Coolant mist and splashes must stay out of the connector box on the back of a robot's base, where the motor power and encoder leads enter. This part seals the box against a flat machined pad. From the centre of the joint, the box's rim measures 124 × 136 mm outside with 7 mm corners, and 110 × 122 mm inside; one long side is milled back to 60 mm from the centre. The long sides stand upright. The pad has a cast window for the cables, 76 mm wide and 34 mm high, in the middle of its width; the window's lower edge lies 65.5 mm below the centre. Four M5 screws stand at ±53 and ±59 mm, in corner posts 17 mm across that are flush with the rim. The joint closes to a gap of 0.8 mm, must reach IP54, and is opened now and then for service. Four hundred are needed a year.

IP54 over a machined joint needs only a flat seal. NBR stands up to coolant and oil, and a 1 mm sheet closed to 0.8 mm is squeezed by a fifth. Laser cutting needs no die, which suits 400 a year.

The outline is 123 × 135 mm, half a millimetre inside the box's edge on three sides. Past the milled side it stands out by 1.5 mm, which I accept so that the piece stays symmetrical and fits either way round. The opening follows the box's inside, which leaves a band 6.5 mm wide.

Under the cable window the plain pad does not back all of that band. The gasket ends 67.5 mm below the centre and the window begins at 65.5 mm, so only 2 mm of rubber would be squeezed there, and a sand-cast edge can easily wander by 1 mm. I therefore ask the base's designer for a sill along the window's lower edge, flush with the pad's face, 3 mm high and 5 mm thick. It brings the edge to 62.5 mm below the centre and the squeezed band to 5 mm, as much as on the milled side. IP54 along that edge rests on this sill. It should be no thicker, because the lowest motor cable rises toward the box and would rub on it further in.

The corners need more care. A 5.5 mm screw hole at 53 mm reaches out to 55.75 mm, past the opening's edge at 55 mm, so a plain frame would be cut open there. Each hole therefore keeps a 2 mm rim of rubber that bulges into the opening and lies under the corner post. This also holds the gasket on its screws while the box is offered up.

The model, in FreeCAD:

```python
"""Box gasket."""

import math
import FreeCAD as App
import Part
from FreeCAD import Vector


def bolt_square(width, height):
    return [(i * width / 2, k * height / 2) for i in (-1, 1) for k in (-1, 1)]


GASKET_CUT = 1
GASKET_IN = 0.5
BOX_W = 124
BOX_H = 136
BOX_WALL = 7
BOX_BOLTS = bolt_square(106, 118)
BOLT_HOLE = 5.5  # M5 clearance


def rounded(width, height, radius):
    """A plate centred on the origin, with rounded corners."""
    box = Part.makeBox(width, height, GASKET_CUT, Vector(-width / 2, -height / 2, 0))
    corners = [e for e in box.Edges if e.BoundBox.ZLength > GASKET_CUT / 2]
    return box.makeFillet(radius, corners)


def disc(d, u, v):
    """A round cutter with its seam facing away from the origin."""
    cylinder = Part.makeCylinder(d / 2, GASKET_CUT, Vector(u, v, 0))
    return cylinder.rotated(Vector(u, v, 0), Vector(0, 0, 1), math.degrees(math.atan2(v, u)))


def screw_holes(bolts):
    return [disc(BOLT_HOLE, *at) for at in bolts]


def inset(width, height, radius):
    return rounded(width - 2 * GASKET_IN, height - 2 * GASKET_IN, radius - GASKET_IN)


shape = inset(BOX_W, BOX_H, 7)
opening = rounded(BOX_W - 2 * BOX_WALL, BOX_H - 2 * BOX_WALL, 4)
for at in BOX_BOLTS:
    opening = opening.cut(disc(BOLT_HOLE + 4, *at))

result = shape.cut(opening)
for hole in screw_holes(BOX_BOLTS):
    result = result.cut(hole)
result = result.removeSplitter()

Part.show(result)
```
